Design the front panel of a vacuum oven's cabinet, 400 a year, which frames the door recess and carries hinge, clamp and controls. From the recess centre, the cabinet reaches 225 mm left, right and up and 292 mm down; a pan 372 mm square inside is welded behind the recess, and the folded top has 2 mm outer corners. Tapped bars, 25 x 8 x 360 mm, are welded behind at 205 mm each side: the left takes M8 hinge bolts 98 mm above and below centre, the right takes M5 clamp screws 7.5 mm either side of its centreline and one 25 mm above, and each side is pulled forward with 1.2 kN. On a line 248 mm below centre sit a switch for a 27 x 30 mm cut-out at -8 mm, an 8 mm lamp at 26 mm, and a 6.35 mm dial shaft at 71 mm with M3 screws 16 mm either side.

Everything on this face is a hole in one plane, so a flat laser-cut blank does the whole job. I use 1.5 mm DC01, welded to its neighbours and then powder coated with them.

The 372 mm square opening leaves stiles and a top rail 39 mm wide, and a 106 mm strip below for the controls. The stiles alone would bend under 1.2 kN, so the sheet's holes only locate the fixings: the bolts pass through clearance holes into the 8 mm bars behind, which spread the pull along the stile. The sheet still carries that pull from the bars to the pan and to the cabinet sheets welded behind its edges. Those holes are 9 mm for M8 and 5.5 mm for M5.

The switch and lamp get their snap-in cut-outs. The dial shaft has a 9 mm hole, wide enough that it never rubs, and its two screws have 3.4 mm holes. The top corners are rounded to 2 mm to follow the folded top.

CAD program (OpenSCAD, mm):

```openscad
// Cabinet front.

$fn = 96;

CLEAR_3 = 3.4;
CLEAR_5 = 5.5;
CLEAR_8 = 9;
WIDTH = 450;
HEIGHT = 517;
FOOT = 15;
SKIN = 1;
PANEL = 1.5;
MID = FOOT + HEIGHT - WIDTH / 2;  // height of the recess centre above the bench
RECESS = 372;
STILE_X = 205;
HINGE_BOLTS = [-98, 98];
CLEVIS_SCREWS = [-7.5, 7.5];
STRIKE_SCREW = 25;
CONTROL_Z = 59;
SWITCH_X = -8;
SWITCH_HOLE = [27, 30];
LAMP_X = 26;
LAMP_HOLE = 8;
DIAL_X = 71;
DIAL_HOLE = 9;
DIAL_SCREWS = [-16, 16];

CLEVIS_HOLES = [for (x = CLEVIS_SCREWS) [x, 0], [0, STRIKE_SCREW]];
HINGE_HOLES = [for (z = HINGE_BOLTS) [0, z]];

module control_holes() {
    translate([SWITCH_X, 0]) square(SWITCH_HOLE, center = true);
    translate([LAMP_X, 0]) circle(d = LAMP_HOLE);
    translate([DIAL_X, 0]) circle(d = DIAL_HOLE);
    for (x = DIAL_SCREWS)
        translate([DIAL_X + x, 0]) circle(d = CLEAR_3);
}

module holes(points, d) {
    for (p = points)
        translate(p) circle(d = d);
}

// square at the foot, rounded at the top corners
module outline() {
    r = 2 * SKIN;
    hull() {
        translate([-WIDTH / 2, WIDTH / 2 - HEIGHT]) square([WIDTH, HEIGHT - r]);
        for (side = [-1, 1])
            translate([side * (WIDTH / 2 - r), WIDTH / 2 - r]) circle(r);
    }
}

linear_extrude(PANEL)
    difference() {
        outline();
        square(RECESS, center = true);
        translate([-STILE_X, 0]) holes(HINGE_HOLES, CLEAR_8);
        translate([STILE_X, 0]) holes(CLEVIS_HOLES, CLEAR_5);
        translate([0, CONTROL_Z - MID]) control_holes();
    }
```
